- Upper body of a two-jaw gripper, carrying jaws, motor and roof. Heights are from its joint with the lower body; x runs along the pivots.
- Lower body: 54 mm across; rebate 52.2 mm across, 2 mm deep. Three 2.2 mm screws rise at radius 22.6, at 90, 235 and 305°.
- Jaws: pivots at y ±9, height 13.3. Arms fill |x| 18.8 to 23.1, teeth reach radius 9.8, swing 45° outward.
- Three pivots are loose 3 × 10 mm pins. The fourth (−x, −y) is a motor-borne hub, 9.2 mm across, 7.8 at its inner end. The motor's 11 mm collar ends at x −13.
- Flush ear covers: 33.6 × 14.6 × 1.2 mm, centred at height 12, prised off by blade. Each has two 3.3 mm pegs with crush ribs, 2.7 mm long, 3.4 mm above and below its centre.
- At 48° the −y jaw strikes with 215 N, at y −5.5, about 8.4 mm below its pivot.
- Motor plate bears at height 5.8, roof at 21.4; the roof's plug, 49 × 33.4 mm, enters 1.4 mm, and its screw bosses reach down to 13.3; shared screws at radius 20.9, at 56, 124 and 287°.
- 3,000 a year, indoors.

The hard part is holding four pivot places in line while leaving slots for moving arms. I mould it in PC-ABS with 1.8 mm walls. Cavity and core meet inside at pivot height, and a slide on each side forms the ear's face with all its bores, so the bores on one side share one tool part.

Each slot is 4.75 mm wide at the pivots, which leaves the arms 0.2 mm outside. Below it a well of radius 10.1 clears the teeth by 0.3. A rib 3 mm thick crosses the well and takes the 215 N: 215 / (3 × 4.6) is about 16 MPa in shear, and both slot walls hold its ends.

Pin bores are 3.12 mm, closed inside by pads, with a 6 mm counterbore for tweezers. The hub's holes clear it, because the motor carries that pivot. Two ribs with 0.05 mm play a side centre the collar, and they flare downward to lead it in. Spacers under the roof's bosses let the screws clamp solid plastic.

CAD program (CadQuery, mm):

```python
"""Upper housing. The joint with the lower body lies at z = 30, so z is the brief's height plus 30."""

import math
import cadquery as cq

DRAFT = 0.6  # degrees, on moulded walls
SLOPE = math.tan(math.radians(DRAFT))
BODY_R = 27.5
SEAM_R, SEAM_Z, SEAM_EDGE = 27.0, 30.0, 0.2
RIM_R, RIM_Z = 26.3, 51.4
WALL = 1.8
LIP_R = 25.9
LIP_T = 0.9
LIP_H = 2.0
JOIN_Z = SEAM_Z - LIP_H
CLEAR_D = 2.5
BOSS_D = 4.6
GRIP = 1.6
PILOT_D = 1.75
PILOT_DEPTH = 7.0
HOUSING_SCREW_R = 22.6
HOUSING_SCREW_ANGLES = (90, 235, 305)
CARRIER_SCREW_R, CARRIER_SCREW_ANGLES = 20.9, (56, 124, 287)
PIVOT_Z = 43.3
MODULE = 1.0
TEETH = 18
PIVOT_Y = MODULE * TEETH / 2
TIP_R = PIVOT_Y + 0.8 * MODULE
STOP_Y, STOP_W, STOP_DROP = 3.5, 3.0, 7.7  # the rib: its face from the pivot, its thickness, its top under the pivot
SLOT_IN, SLOT_OUT, SLOT_Z, SLOT_FILLET = 18.55, 23.3, 38.0, 1.5
WELL_R = TIP_R + 0.3
CHEEK_X = SLOT_IN - WALL  # inside of the slots' inner walls
EAR_X, EAR_HALF, EAR_ROOT_X, EAR_EDGE = 27.5, 19.6, 16.5, 0.4
EAR_LOW_Z, EAR_MID_Z, EAR_TOP_Z = 32.3, 42.6, 51.1
EAR_STEP_X, EAR_STEP_Z = 27.0, 50.4  # bevel and step along the ear's top
CAP_L, CAP_H, CAP_Z, CAP_T, CAP_PLAY = 33.6, 14.6, 42.0, 1.2, 0.15
CAP_X = EAR_X - CAP_T
PEG_D = 3.4
PEG_OFFSET = 3.4
PRY_W, PRY_DEPTH, PRY_REACH = 4.0, 0.6, 1.4  # a 3 mm blade slides down this channel, behind the cap and above its pegs
PIN_D, PIN_L, PIN_PLAY, PIN_PAD_D, PIN_PAD_X = 3.0, 10.0, 0.12, 6.4, 15.4  # the pins slide in, and the caps keep them
PIN_GRIP_D, PIN_GRIP_DEPTH, PIN_END_PLAY = 6.0, 1.5, 0.15  # room for tweezers round each pin's end
HUB_NOSE_D = 7.8
HUB_WAY_D = 10.2
HUB_NOSE_PLAY = 0.3
SERVO_W = 15.0
SERVO_COLLAR_D = 11.0
GUIDE_X, GUIDE_T, GUIDE_UP, GUIDE_DOWN, GUIDE_PLAY = 10.7, 2.0, 2.5, 3.5, 0.05  # two ribs centre the servo's collar on the pivot line
CARRIER_TOP = PIVOT_Z - SERVO_W / 2  # one face bears the servo and lies against the housing's spacers
DOME_BASE_R = 24.5
DOME_PLAY = 0.12


def polar(radius, angle):
    return radius * math.cos(math.radians(angle)), radius * math.sin(math.radians(angle))


HOUSING_SCREWS = [polar(HOUSING_SCREW_R, a) for a in HOUSING_SCREW_ANGLES]
CARRIER_SCREWS = [polar(CARRIER_SCREW_R, a) for a in CARRIER_SCREW_ANGLES]
PINS = ((1, -PIVOT_Y), (1, PIVOT_Y), (-1, PIVOT_Y))  # side, y
HUB_PIVOT = (-1, -PIVOT_Y)  # the fourth pivot is the servo's output, in its own two ball bearings


def side_plane(side, x):
    """The plane across X at side * x, with y and z as its axes."""
    return cq.Workplane("YZ", origin=(side * x, 0, 0))


def upper_skin():
    """The upper housing as one solid: a cone with its lip and two ears."""
    low_r, top_r = EAR_MID_Z - EAR_LOW_Z, EAR_TOP_Z - EAR_MID_Z
    ear = (
        side_plane(1, EAR_ROOT_X)
        .moveTo(low_r - EAR_HALF, EAR_LOW_Z)
        .lineTo(EAR_HALF - low_r, EAR_LOW_Z)
        .tangentArcPoint((EAR_HALF, EAR_MID_Z), relative=False)
        .tangentArcPoint((EAR_HALF - top_r, EAR_TOP_Z), relative=False)
        .lineTo(top_r - EAR_HALF, EAR_TOP_Z)
        .tangentArcPoint((-EAR_HALF, EAR_MID_Z), relative=False)
        .tangentArcPoint((low_r - EAR_HALF, EAR_LOW_Z), relative=False)
        .close()
        .extrude(EAR_X - EAR_ROOT_X, taper=DRAFT)
        .faces(">X").edges().fillet(EAR_EDGE)
    )
    step = (
        cq.Workplane("XZ")
        .polyline([(EAR_STEP_X, EAR_STEP_Z), (EAR_X + 1, EAR_STEP_Z - 0.3), (EAR_X + 1, RIM_Z), (RIM_R + 0.15, RIM_Z)])
        .close()
        .extrude(EAR_HALF, both=True)
    )
    ear = ear.cut(step)
    skin = (
        cq.Workplane("XZ")
        .polyline([(0, JOIN_Z + 0.1), (LIP_R - 0.2, JOIN_Z + 0.1), (LIP_R, JOIN_Z + 0.5), (LIP_R, SEAM_Z), (SEAM_R - SEAM_EDGE - 0.05, SEAM_Z),
                   (SEAM_R - 0.05, SEAM_Z + SEAM_EDGE), (RIM_R, RIM_Z), (0, RIM_Z)])
        .close()
        .revolve(360, (0, 0), (0, 1))
    )
    return skin.union(ear).union(ear.mirror("YZ"))


def upper_rooms():
    """The inside of the upper housing, below and above the pivots: the core forms one, the cavity the other."""
    lip_in, reach = LIP_R - LIP_T, BODY_R
    waist_r = RIM_R + (SEAM_R - RIM_R) * (RIM_Z - PIVOT_Z) / (RIM_Z - SEAM_Z) - WALL
    well_d = 2 * (WELL_R + GRIP)
    cheek = (
        cq.Workplane("XZ")
        .polyline([(CHEEK_X + (PIVOT_Z - JOIN_Z) * SLOPE, JOIN_Z), (reach, JOIN_Z), (reach, RIM_Z), (CHEEK_X - (RIM_Z - PIVOT_Z) * SLOPE, RIM_Z)])
        .close()
        .extrude(reach, both=True)
    )
    wells = (  # the walls round both gear wells
        side_plane(1, CHEEK_X - 1)
        .center(0, PIVOT_Z)
        .slot2D(2 * PIVOT_Y + well_d, well_d)
        .extrude(reach)
        .intersect(cheek)
    )
    below = (
        cq.Workplane(obj=cq.Solid.makeCone(lip_in + 0.02, waist_r, PIVOT_Z - JOIN_Z, cq.Vector(0, 0, JOIN_Z)))
        .cut(wells)
        .cut(wells.mirror("YZ"))
    )
    outline = (
        cq.Sketch()
        .circle(DOME_BASE_R + DOME_PLAY)
        .rect(2 * (CHEEK_X + (RIM_Z - PIVOT_Z) * SLOPE), 2 * reach, mode="i")
    )
    above = (
        cq.Workplane("XY", origin=(0, 0, RIM_Z))
        .placeSketch(outline)
        .extrude(PIVOT_Z - RIM_Z, taper=DRAFT)
    )
    return below, above


def slot():
    """The right slot: open across the ear, with a well below it for two sectors."""
    grow = (RIM_Z - PIVOT_Z) * SLOPE
    shrink = (PIVOT_Z - SLOT_Z) * SLOPE
    length = SLOT_OUT - SLOT_IN + 2
    stop = (  # the rib that stops the open jaw
        side_plane(1, SLOT_IN - 1)
        .center(STOP_Y + STOP_W / 2 - PIVOT_Y, PIVOT_Z - STOP_DROP - WELL_R / 2)
        .rect(STOP_W, WELL_R)
        .extrude(length)
    )
    walls = (
        cq.Workplane("XZ")
        .polyline([(SLOT_IN + WELL_R * SLOPE, PIVOT_Z - WELL_R), (SLOT_OUT - WELL_R * SLOPE, PIVOT_Z - WELL_R), (SLOT_OUT, PIVOT_Z), (SLOT_IN, PIVOT_Z)])
        .close()
        .extrude(BODY_R, both=True)
    )
    well = (
        side_plane(1, SLOT_IN - 1)
        .center(0, PIVOT_Z)
        .slot2D(2 * PIVOT_Y + 2 * WELL_R, 2 * WELL_R)
        .extrude(length)
        .cut(stop)
        .intersect(walls)
    )
    room = (
        cq.Workplane("XZ")
        .polyline([(SLOT_IN + shrink, SLOT_Z), (SLOT_OUT - shrink, SLOT_Z), (SLOT_OUT + grow, RIM_Z), (SLOT_IN - grow, RIM_Z)])
        .close()
        .extrude(BODY_R, both=True)
        .edges(cq.selectors.NearestToPointSelector((SLOT_IN + shrink, 0, SLOT_Z)))
        .fillet(SLOT_FILLET)
    )
    return room.union(well)


def ear_openings(side):
    """What the slide on that side forms: the cap's recess with its peg holes and pry channel, the pins' bores and the hub's way."""
    way = cq.Vector(-side, 0, 0)
    cores = (
        side_plane(side, CAP_X)
        .center(0, CAP_Z)
        .slot2D(CAP_L + 2 * CAP_PLAY, CAP_H + 2 * CAP_PLAY)
        .extrude(side * CAP_T)
    )
    pry = (
        side_plane(side, CAP_X - PRY_DEPTH)
        .center(0, CAP_Z + CAP_H / 2 - PRY_REACH + CAP_H / 4)
        .rect(PRY_W, CAP_H / 2)
        .extrude(side * (CAP_T + PRY_DEPTH))
        .edges("|X").fillet(0.5)
    )
    pegs = (
        side_plane(side, CAP_X)
        .pushPoints([(0, CAP_Z + s * PEG_OFFSET) for s in (1, -1)])
        .circle(PEG_D / 2)
        .extrude(-side * (CAP_X - SLOT_OUT + 0.2))
    )
    cores = cores.union(pry).union(pegs)
    for y in [y for s, y in PINS if s == side]:
        pivot = side_plane(side, CAP_X).center(y, PIVOT_Z)
        cores = (
            cores
            .union(pivot.circle((PIN_D + PIN_PLAY) / 2).extrude(-side * (PIN_L + PIN_END_PLAY)))
            .union(side_plane(side, CAP_X).center(y, PIVOT_Z).circle(PIN_GRIP_D / 2).extrude(-side * PIN_GRIP_DEPTH))
            .union(cq.Workplane(obj=cq.Solid.makeCone(
                PIN_D / 2 + 0.3, PIN_D / 2, 0.3, cq.Vector(side * (CAP_X - PIN_GRIP_DEPTH), y, PIVOT_Z), way)))
        )
    if side == HUB_PIVOT[0]:
        y = HUB_PIVOT[1]
        cores = (
            cores
            .union(cq.Workplane(obj=cq.Solid.makeCone(
                HUB_WAY_D / 2 + 0.3, HUB_WAY_D / 2 - 0.1, 0.4, cq.Vector(side * CAP_X, y, PIVOT_Z), way)))
            .union(side_plane(side, CAP_X).center(y, PIVOT_Z).circle(HUB_WAY_D / 2).extrude(-side * (CAP_X - SLOT_OUT + 0.2)))
            .union(side_plane(side, CAP_X).center(y, PIVOT_Z).circle(HUB_NOSE_D / 2 + HUB_NOSE_PLAY).extrude(-side * (CAP_X - CHEEK_X + 0.2)))
        )
    return cores


below, above = upper_rooms()
right_slot = slot()
housing = upper_skin().cut(below).cut(above).cut(right_slot).cut(right_slot.mirror("YZ"))

boss_r = BOSS_D / 2 + 0.15
for (x, y), angle in zip(HOUSING_SCREWS, HOUSING_SCREW_ANGLES):  # bosses for the housing screws, joined to the wall
    boss = (
        cq.Workplane("XY", origin=(x, y, PIVOT_Z))
        .transformed(rotate=(0, 0, angle))
        .moveTo(0, boss_r)
        .threePointArc((-boss_r, 0), (0, -boss_r))
        .lineTo(2.9, -boss_r)
        .lineTo(2.9, boss_r)
        .close()
        .extrude(JOIN_Z - PIVOT_Z, taper=DRAFT)
    )
    housing = housing.union(boss)

spacer_r, rib_half = BOSS_D / 2 + 0.1, 1.2 / 2
rib_x = math.sqrt(spacer_r**2 - rib_half**2)
for (x, y), angle in zip(CARRIER_SCREWS, CARRIER_SCREW_ANGLES):  # spacers between carrier and dome, each on a rib
    spacer = (
        cq.Workplane("XY", origin=(x, y, PIVOT_Z))
        .transformed(rotate=(0, 0, angle))
        .moveTo(rib_x, rib_half)
        .threePointArc((-spacer_r, 0), (rib_x, -rib_half))
        .lineTo(4.6, -rib_half)
        .lineTo(4.6, rib_half)
        .close()
        .extrude(CARRIER_TOP - PIVOT_Z, taper=DRAFT)
    )
    housing = housing.union(spacer)

for side, y in PINS:  # pads close the pins' bores
    pad = side_plane(side, PIN_PAD_X).center(y, PIVOT_Z).circle(PIN_PAD_D / 2).extrude(side * (CHEEK_X - PIN_PAD_X + 0.3))
    housing = housing.union(pad)

guide_l = CHEEK_X + WALL / 2 - GUIDE_X
for height, taper in ((GUIDE_UP, DRAFT), (-GUIDE_DOWN, 4)):  # guides for the servo's collar, opening downward to lead it in
    guides = (
        cq.Workplane("XY", origin=(-GUIDE_X - guide_l / 2, HUB_PIVOT[1], PIVOT_Z))
        .rarray(1, SERVO_COLLAR_D + 2 * GUIDE_PLAY + GUIDE_T, 1, 2)
        .rect(guide_l, GUIDE_T)
        .extrude(height, taper=taper)
    )
    housing = housing.union(guides)

for x, y in HOUSING_SCREWS:
    housing = housing.cut(
        cq.Workplane(obj=cq.Solid.makeCone(PILOT_D / 2 + 0.04, PILOT_D / 2 - 0.12, PIVOT_Z - JOIN_Z, cq.Vector(x, y, JOIN_Z)))
    ).cut(
        cq.Workplane(obj=cq.Solid.makeCone(
            CLEAR_D / 2, CLEAR_D / 2 + 0.1, PIVOT_Z - JOIN_Z - PILOT_DEPTH, cq.Vector(x, y, JOIN_Z + PILOT_DEPTH)))
    )
for x, y in CARRIER_SCREWS:
    housing = housing.cut(
        cq.Workplane(obj=cq.Solid.makeCone(CLEAR_D / 2 + 0.07, CLEAR_D / 2, PIVOT_Z - CARRIER_TOP, cq.Vector(x, y, CARRIER_TOP)))
    )

result = housing.cut(ear_openings(1)).cut(ear_openings(-1))
```
